Round a delivery robot's goods bay, just below its door, something must tie door track, shells and sensors together. Origin: the body's axis; y to the rear.

- Rests on four spacers, M5, at (±172, -62) and (±120, 135).
- The bay's liner drops through: sides at x = ±131, back at y = 106, front an arc of 174 mm radius. Four 20 mm profiles pass at (±149, ±64).
- Door track on top: M4 at 186.5 mm radius, at -43, 31, 59 and 133 degrees from the front.
- M4 also at (±168, -36) and (±148, 89) for upper shells, (±80, -167) for a front shield of 196.5 mm inner radius, (±18, 138) for a camera, (±36, 150) for drop sensors and (±11, 170.5) for a panel.
- Cable grommets, 28 mm, for 4 mm sheet, at (±80, 140).
- A guest may push the door's foot inward with 100 N.
- 2,000 a year, light.

The liner takes the middle, so what remains is a ring. Its outside, at 194 mm radius, stays 2.5 mm inside the shield. The opening follows the liner with about 4 mm to spare, and four notches let the profiles past.

At the front this leaves a band 16.5 mm wide, with the track's screws near its middle. The push on the door runs parallel to the plate, the way in which the band is stiff. Between front spacers 344 mm apart, 100 x 344 / 4 = 8,600 N mm on 181 mm³ gives 47 MPa. The door's rollers press on the track some 20 mm above the plate's middle, so the band twists too: 100 x 20 / 2 = 1,000 N mm to each side, on 74 mm³, adds 14 MPa of shear. Together that is 53 MPa at most.

5052-H32 at 4 mm carries that easily, fits the grommets and holds M4 threads. Sixteen such threads replace nuts that nobody could reach once the liner is in. The back of the ring stays broad, because cameras, sensors, panel and cables all meet there.

It is laser-cut flat, drilled and tapped in a jig, then anodised.

The part in CadQuery (millimetres):

```python
"""Sill plate."""

from math import cos, radians, sin
import cadquery as cq

FAR = 300  # beyond the body
DECK_T = 4
PROFILE = 20
UPPER_UPRIGHT = (149, 64)
SILL_R = 194
SPACERS = ((172, -62), (-172, -62), (120, 135), (-120, 135))
TAB_HOLES = 11
TAB_FOOT = 34
PANEL_TAB_Y = 204.5
SHIELD_LUG = (80, -167)
FEET = ((168, -36), (148, 89))
GROMMET_HOLE = 28
RISER_GROMMET = (80, 140)
CAMERA_FOOT = (18, 138)
DROP_FOOT = (36, 150)
BAY_X = 136
BAY_Y = 111
BAY_R = 179
BAY_CORNER = 22
DOOR_SWING = 90
ROLLER_R = 186.5
TRACK_FEET = (-88, -14, 14, 88)
CLEAR = {2: 2.4, 3: 3.4, 4: 4.5, 5: 5.5, 6: 6.6}  # ISO 273 clearance holes
SIDES = (1, -1)


def polar(r, bearing):
    return r * sin(radians(bearing)), -r * cos(radians(bearing))


def pair(x, y):
    return [(x, y), (-x, y)]


def four(x, y, about=(0, 0)):
    return [(about[0] + i * x, about[1] + j * y) for j in SIDES for i in SIDES]


TRACK_SCREWS = [polar(ROLLER_R, a + DOOR_SWING / 2) for a in TRACK_FEET]

bay = (
    cq.Workplane("XY")
    .center(0, BAY_Y - 1 - FAR)
    .rect(2 * (BAY_X - 1), 2 * FAR)
    .extrude(DECK_T)
    .edges("|Z")
    .fillet(BAY_CORNER - 2)
)
uprights = (
    cq.Workplane("XY")
    .pushPoints(four(UPPER_UPRIGHT[0] - 5, UPPER_UPRIGHT[1]))
    .rect(PROFILE + 12, PROFILE + 2)
    .extrude(DECK_T)
    .edges("|Z")
    .fillet(2)
)
opening = cq.Workplane("XY").circle(BAY_R - 1.5).extrude(DECK_T).intersect(bay).union(uprights)

plate = (
    cq.Workplane("XY")
    .circle(SILL_R)
    .extrude(DECK_T)
    .cut(opening)
    .faces(">Z")
    .workplane(origin=(0, 0, 0))
    .pushPoints(pair(*RISER_GROMMET))
    .hole(GROMMET_HOLE)
    .pushPoints(SPACERS)
    .hole(CLEAR[5])
    .pushPoints(
        TRACK_SCREWS
        + [p for at in FEET for p in pair(*at)]
        + pair(*SHIELD_LUG)
        + pair(*CAMERA_FOOT)
        + pair(*DROP_FOOT)
        + pair(TAB_HOLES, PANEL_TAB_Y - TAB_FOOT)
    )
    .hole(4)
)

result = plate
```
